- Tells two identical yellow fibre-optic legs apart; one goes on each, near its plug.
- The leg is a soft round jacket, 3.0 mm across.
- It is threaded on from the open end before the plug is fitted, pushed to its place by hand, and has to stay there without glue.
- It should take a short printed number and show up against yellow.
- The legs often lie side by side: at most 5 mm across and 20 mm long.
- Indoors, up to 55 °C, no load.
- 100,000 a year, at next to no cost.

A length of stock tube does all of this without a mould. I choose white vinyl (PVC): it takes print, stands out on yellow and is soft enough to stretch.

The bore is 2.8 mm on a 3.0 mm jacket, so the tube squeezes by 0.1 mm a side. That holds it in place but still lets a thumb push it along. The outside is 3.8, a wall of 0.5 mm, which keeps it round and adds little to the leg. At 11 mm long there is room for a few characters along the tube.

Both ends are cut square with a blade and nothing else is done to it. The price of vinyl is that it contains chlorine; where a site bans that in small parts too, the material has to change.

CAD program (OpenSCAD, mm):

```openscad
// Marker.

$fn = 96;

marker_d = 3.8;
marker_l = 11.0;
marker_bore = 2.8;  // the bore is tight on the jacket

eps = 0.01;

difference() {
    cylinder(d = marker_d, h = marker_l);
    translate([0, 0, -eps])
        cylinder(d = marker_bore, h = marker_l + 2 * eps);
}
```
